Two lugs anchor the rear ends of a subsoiler's mast braces to its box beam. The beam's top and bottom faces are 100 mm apart, each a 12 mm deck. A brace 16 mm thick, with a rounded end of 30 mm radius, lies against the lug's inner side on an M20 bolt 50 mm above the top face. At worst, when a shank meets a stone, the brace pushes 44 kN rearward, 30 kN down and 27 kN outward. The yearly need is 600, for outdoor work.

The outward push decides this part, because it bends the lug across its thickness. At the top deck it makes 27 × 50 = 1.35 kN m. A 15 mm plate 80 mm wide would see 450 MPa from that alone and yield. At 25 mm it falls to 162 MPa, and with the rearward bending and the down load the total is about 260 MPa, which S355 holds.

A lug welded only to the top deck would try to roll that deck. I run it through both decks and 8 mm out below, so they hold it as a couple over 88 mm and it can be welded underneath.

The outline is laser-cut, 193 mm high, with a 40 mm radius at the top. The 21 mm bolt hole is smaller than the plate is thick, so it is drilled.

The part in FreeCAD (millimetres):

```python
"""Brace lug."""

import FreeCAD as App
import Part
from FreeCAD import Vector

BOX_H = 100
LUG_W = 80
LUG_H = 85
LUG_HOLE_Z = 50
LUG_T, LUG_ROOT = 25, BOX_H + 8  # a lug runs through both decks to bear its brace's side thrust
HOLE = {12: 13, 16: 17, 20: 21}

root_left = Vector(-LUG_W / 2, -LUG_ROOT, 0)
root_right = Vector(LUG_W / 2, -LUG_ROOT, 0)
right = Vector(LUG_W / 2, LUG_H - LUG_W / 2, 0)
top = Vector(0, LUG_H, 0)
left = Vector(-LUG_W / 2, LUG_H - LUG_W / 2, 0)

outline = Part.Wire([
    Part.LineSegment(root_left, root_right).toShape(),
    Part.LineSegment(root_right, right).toShape(),
    Part.Arc(right, top, left).toShape(),
    Part.LineSegment(left, root_left).toShape(),
])
lug = Part.Face(outline).extrude(Vector(0, 0, LUG_T))
hole = Part.makeCylinder(HOLE[20] / 2, LUG_T + 2, Vector(0, LUG_HOLE_Z, -1))

result = lug.cut(hole)
Part.show(result)
```
